Design the arm that the thumb presses to close a pair of sprung thread snips. All sizes in mm from the pivot axis: x to the tip, y to the thumb pad, z outward from the shear plane.

- It turns 6° in a 4.25 socket, 4.1 deep, against a rim of radius 8.3 at z 0.
- It holds a 1.1 thick blade: (56.2, 0.6), (72.5, −1.4), (112, 5.4), (91, 10.9), (56.2, 9), leaning 0.75° inward about x 80.6. Countersunk 2 × 5 screws at (60.5, 5.5) and (77, 6.1).
- A 2 × 8 thread-forming screw enters at (26, 1.4) through a 4 long spacer, which seats at z 0.
- A spring coil, 6.6 inside, surrounds the pivot; its 1.4 wire leg at y 4 pushes toward y.
- Shut, a fixed ledge stands at (69, −2.5), z −0.25 to 2.8.
- Thumb at x 74: 40 N with the tip jammed, 100 N shut.

Sewing oil and sweat; 200,000 a year.

At this volume one ABS moulding can include the pivot, so no separate pin is needed. The pin is 4 mm, cored 2 mm to avoid a thick centre, and 3.8 mm long, short of the socket's floor. With the tip jammed it carries 40 × (112 − 74)/112 = 14 N, only 1.4 MPa in shear.

A 6.2 mm hub centres the coil, and a 1.7 mm groove in a cross rib locates its leg. The screw boss is 4.8 mm across and ends at z = 0 as the spacer's seat. Its 1.65 mm pilot hole gives 4 mm of thread.

A bump on the inner edge meets the ledge when shut. It stands only 5 mm short of the thumb's force along the arm, so a hard squeeze hardly bends the arm.

The pad extends 4 mm to each side of the shear plane. Its 16 ribs, 0.25 mm high, run along the mould's opening direction, so they need no slides.

The part in CadQuery (millimetres):

```python
"""Thumb arm."""

import math

import cadquery as cq

SWING = 6
DRAFT, PIN_DRAFT = 1.5, 0.6
BLADE_T = 1.1
SET = 0.75  # degrees by which each seat leans its blade's tip toward the other blade
HEEL_X, NOSE_X, TIP_X = 56.2, 91, 112
BACK_HEEL, BACK_NOSE = (HEEL_X, 9), (NOSE_X, 10.9)
EDGE_HEEL, EDGE_TIP = (72.5, -1.4), (TIP_X, 5.4)
BLADE = [(HEEL_X, 0.6, 4.4), (*EDGE_HEEL, 0.6), (*EDGE_TIP, 0.3), (TIP_X, 6.1, 0.3),
         (*BACK_NOSE, 0.6), (*BACK_HEEL, 4.4)]
SCREW_AT = [(60.5, 5.5), (77, 6.1)]
SINK_D = 4.6
ARM_T, WING_T = 6, 4
RELIEF = 0.25  # sideways, the halves bear on each other only at the rear rims and where the edges cross
REAR_R, NECK_X = 8.3, 46
SPINE = [(0, REAR_R, 0), (8, REAR_R, 40), (NECK_X, 4.5, 25), (60, 9.1, 12), (*BACK_NOSE, 1.9), (NOSE_X, 4.4, 1.9),
         (71, -1.6, 40), (NECK_X, -4.6, 60), (4, -REAR_R, 60), (0, -REAR_R, 0)]
PAD_START, PAD_END = (61.5, 13.1), (86, 13.7)
WING = [(88, 7, 0), (NECK_X, 2, 0), (0, 2, 0), (0, 8.1, 0), (32, 10.4, 6), (46.5, 5.7, 28), (*PAD_START, 1.2)]
THUMB_PAD = [(*PAD_END, 12), (90.3, 11.9, 1.2), (90.3, 8, 0)]
SPINE_EDGE_R, WING_EDGE_R, SMALL_EDGE_R = 1.6, 1, 0.4
FLANGE_Y, FLANGE_END_R, FLANGE_INSET = 11.1, 0.6, 0.1
FLANGE_H = WING_T  # each pad is centred on the shear plane, so that a squeeze doesn't roll the halves
RIB_START, RIB_PITCH, RIB_COUNT, RIB_H = 1, 1.5, 16, 0.25
RIB_R, RIB_L, RIB_END_R = 0.6, 4.8, 0.5
BUMP, BUMP_T = [(6.5, 2, 0), (10.5, 0, 1), (14.4, 0, 1), (16, 2, 0)], 3.4
PANEL, PANEL_DEPTH = [(64, 2.8, 0.4), (71.8, 3.2, 0.4), (71.8, 7.4, 0.4), (64, 7, 0.4)], 0.3
SPOT_D = 3.6
SEAT_PLAY = 0.1
WALL = 1.9
HOLLOW_Z, HOLLOW_R = ARM_T - WALL, REAR_R - WALL
HOLLOW = [(0, -HOLLOW_R, 0), (4, -HOLLOW_R, 40), (38, -3.4, 1), (38, 3.4, 1), (8, HOLLOW_R, 40), (0, HOLLOW_R, 0)]
POCKETS = [[(39.5, -2.8), (58.5, -0.7), (54.5, 3), (39.5, 3.3)],
           [(64, 2), (73.5, 1.4), (73.5, 7.7), (64, 7.2)],
           [(80.5, 3.4), (88.5, 5.6), (88.5, 8.6), (80.5, 8.2)]]
POCKET_R, FLOOR_R = 0.8, 0.5
HUB_D, COIL_SEAT_D = 6.2, 8.4
PIN_D = 4
PIN_L = 3.8
PIN_CORE_D = 2
PIN_LEAD = 0.3
CROSS_RIB_X, CROSS_RIB_T = 14, 1.4
GROOVE_W = 1.7  # in the thumb arm's rib: it locates one leg of the spring
BOSS_AT = (26 * math.cos(math.radians(SWING / 2)), 26 * math.sin(math.radians(SWING / 2)))
BOSS_D = 4.8
BRIDGE_W = 10.8
PILOT_D = 1.65
PAN_L, TIP_ROOM = 8, 0.8
SPACER_L = 4
WIRE_D = 1.4
COIL_R = 4
COIL_PITCH = 1.5
TURNS = 2.5
LEG_Z = TURNS * COIL_PITCH / 2
COIL_PLAY = 0.5  # at each end: the wound coil leans on the hubs, and doesn't prise the arms apart
WELL_Z = LEG_Z + WIRE_D / 2 + COIL_PLAY
BACK = cq.Plane(origin=(*BACK_HEEL, 0), xDir=(BACK_NOSE[0] - BACK_HEEL[0], BACK_NOSE[1] - BACK_HEEL[1], 0),
                normal=(0, 0, 1))
SEAT_WALL = cq.Location(BACK) * cq.Location((0, SEAT_PLAY, 0))
TURN_OVER = cq.Location((0, 0, 0), (1, 0, 0), 180)
CROSSING_X = EDGE_HEEL[0] - EDGE_HEEL[1] * (TIP_X - EDGE_HEEL[0]) / (EDGE_TIP[1] - EDGE_HEEL[1])
BLADE_PLACE = (cq.Location((CROSSING_X, 0, 0)) * cq.Location((0, 0, 0), (0, 1, 0), SET)
               * cq.Location((-CROSSING_X, 0, 0)))
SINK_AT = [(BLADE_PLACE * cq.Location((*at, 0))).toTuple()[0] for at in SCREW_AT]


def on_line(start, end, axis, value):
    """The point of a line where its x (axis 0) or y (axis 1) has the given value."""
    t = (value - start[axis]) / (end[axis] - start[axis])
    return start[0] + t * (end[0] - start[0]), start[1] + t * (end[1] - start[1])


def outline(corners, rear_r=0):
    """A polygon with rounded corners, closed by a half circle round the pivot if rear_r is given."""
    points = [cq.Vector(x, y, 0) for x, y, _ in corners]
    edges = [cq.Edge.makeLine(start, end) for start, end in zip(points, points[1:])]
    if rear_r:
        edges.append(cq.Edge.makeThreePointArc(points[-1], cq.Vector(-rear_r, 0, 0), points[0]))
    else:
        edges.append(cq.Edge.makeLine(points[-1], points[0]))
    face = cq.Face.makeFromWires(cq.Wire.assembleEdges(edges))
    for point, (_, _, radius) in zip(points, corners):
        if radius:
            corner = min(face.Vertices(), key=lambda v: (v.Center() - point).Length)
            face = face.fillet2D(radius, [corner])
    return face.outerWire()


def drafted(wire, z0, z1, edge_r=0, angle=DRAFT):
    """An extrusion that narrows by the draft from z0 to z1, where its edge is rounded."""
    prism = (cq.Workplane().add(wire.moved(cq.Location((0, 0, z0)))).toPending()
             .extrude(z1 - z0, taper=angle))
    if edge_r:
        prism = prism.faces(">Z" if z1 > z0 else "<Z").edges().fillet(edge_r)
    return prism


def pin(d, z0, z1, at=(0, 0)):
    """A moulded pin or boss, or the room of a cored hole."""
    length = abs(z1 - z0)
    end_r = d / 2 - length * math.tan(math.radians(PIN_DRAFT))
    return cq.Workplane(obj=cq.Solid.makeCone(
        d / 2, end_r, length, cq.Vector(at[0], at[1], z0), cq.Vector(0, 0, z1 - z0)))


def arm_body(pad):
    """The outside of an arm: spine, wing along its back, and the pad's flange, which reaches past the blades."""
    flange = outline([(*on_line(WING[5], PAD_START, 1, FLANGE_Y), 0), (*on_line(pad[0], pad[1], 1, FLANGE_Y), 0),
                      pad[0], WING[6]])
    flange = flange.offset2D(-FLANGE_END_R - FLANGE_INSET)[0].offset2D(FLANGE_END_R)[0]
    # thrust face across the whole rear end, which keeps the halves from rolling
    rim = outline([(0, REAR_R, 0), (0, -REAR_R, 0)], REAR_R)
    return (drafted(outline(SPINE, REAR_R), RELIEF, ARM_T, SPINE_EDGE_R)
            .union(drafted(outline(WING + pad), RELIEF, WING_T, WING_EDGE_R))
            .union(drafted(flange, RELIEF, -FLANGE_H, SMALL_EDGE_R))
            .union(drafted(rim, RELIEF, 0)))


def down_to_seat(wire):
    """A recess as deep as the leaning floor of the blade seat."""
    beyond = (cq.Workplane(origin=(0, 0, BLADE_T))
              .box(2 * TIP_X, 2 * TIP_X, 2 * BLADE_T, centered=(True, True, False)))
    return drafted(wire, 0, 2 * BLADE_T, angle=0).cut(cq.Workplane(obj=beyond.val().moved(BLADE_PLACE)))


def arm_hollows(groove_w):
    """What is cored from an arm's inner face: spring chamber, pockets, blade seat and pilot holes."""
    rear_x, front_x = CROSS_RIB_X - CROSS_RIB_T / 2, CROSS_RIB_X + CROSS_RIB_T / 2
    low, high = HOLLOW[1:3], HOLLOW[3:5]
    chambers = [
        outline([*HOLLOW[:2], (*on_line(*low, 0, rear_x), POCKET_R), (*on_line(*high, 0, rear_x), POCKET_R),
                 *HOLLOW[4:]], HOLLOW_R),
        outline([(*on_line(*low, 0, front_x), POCKET_R), *HOLLOW[2:4], (*on_line(*high, 0, front_x), POCKET_R)])]
    pockets = [outline([(x, y, POCKET_R) for x, y in pocket]) for pocket in POCKETS]
    seat = outline(BLADE).offset2D(SEAT_PLAY)[0]
    # groove for the spring's leg
    hollows = (cq.Workplane(origin=(CROSS_RIB_X, COIL_R + (WIRE_D - groove_w) / 2, 0))
               .rect(2 * CROSS_RIB_T, groove_w).extrude(WELL_Z))
    for wire in chambers + pockets:
        hollows = hollows.union(drafted(wire, 0, HOLLOW_Z, FLOOR_R))
    hollows = hollows.cut(pin(COIL_SEAT_D, HOLLOW_Z, WELL_Z))  # seat of the coil
    hollows = hollows.union(down_to_seat(seat))
    for at in SCREW_AT:
        hollows = hollows.union(pin(PILOT_D, 0, ARM_T - PANEL_DEPTH, at))
    for at in SINK_AT:  # lead-ins, which clear the screws' heads
        hollows = hollows.union(cq.Workplane(obj=cq.Solid.makeCone(
            SINK_D / 2 + SEAT_PLAY, SEAT_PLAY, SINK_D / 2, cq.Vector(*at), cq.Vector(0, 0, 1))))
    return hollows


def face_recesses():
    """The sunk panel between the blade screws, and the spot round the end of each."""
    floor = ARM_T - PANEL_DEPTH
    return [drafted(outline(PANEL), ARM_T, floor), *(pin(SPOT_D, ARM_T, floor, at) for at in SCREW_AT)]


pad_face = cq.Plane(origin=(*PAD_START, 0), xDir=(PAD_END[0] - PAD_START[0], PAD_END[1] - PAD_START[1], 0),
                    normal=(0, 0, 1))
ledge_when_shut = cq.Location((0, 0, 0), (0, 0, 1), SWING) * TURN_OVER * SEAT_WALL * TURN_OVER
boss_rib = (cq.Workplane(origin=(BOSS_AT[0], 0, HOLLOW_Z))
            .rect(CROSS_RIB_T, BRIDGE_W).extrude(RELIEF - HOLLOW_Z, taper=DRAFT))
rib = (cq.Workplane(origin=(0, 0, -RIB_L / 2)).circle(RIB_R).extrude(RIB_L)
       .edges("%CIRCLE").fillet(RIB_END_R)
       .rotate((0, 0, 0), (0, 0, 1), -90))
ribs = (cq.Workplane(pad_face)
        .pushPoints([(RIB_START + i * RIB_PITCH, RIB_H - RIB_R) for i in range(RIB_COUNT)])
        .eachpoint(lambda at: rib.val().moved(at), useLocalCoordinates=True))

arm = arm_body(THUMB_PAD).union(ribs)
arm = arm.union(drafted(outline(BUMP).moved(ledge_when_shut), RELIEF, BUMP_T, SMALL_EDGE_R, PIN_DRAFT))
for recess in [arm_hollows(GROOVE_W), *face_recesses()]:
    arm = arm.cut(recess)
# Hub and cored pivot pin
arm = arm.union(pin(HUB_D, WELL_Z, RELIEF))
arm = arm.union(pin(PIN_D, RELIEF, -PIN_L).faces("<Z").edges().fillet(PIN_LEAD))
arm = arm.cut(pin(PIN_CORE_D, -PIN_L, WELL_Z))
# Boss for the retaining screw; the other arm swings over it when the spring is wound
arm = arm.union(pin(BOSS_D, HOLLOW_Z, 0, BOSS_AT))
arm = arm.union(boss_rib)
arm = arm.cut(pin(PILOT_D, 0, PAN_L - SPACER_L + TIP_ROOM, BOSS_AT))

result = arm
```
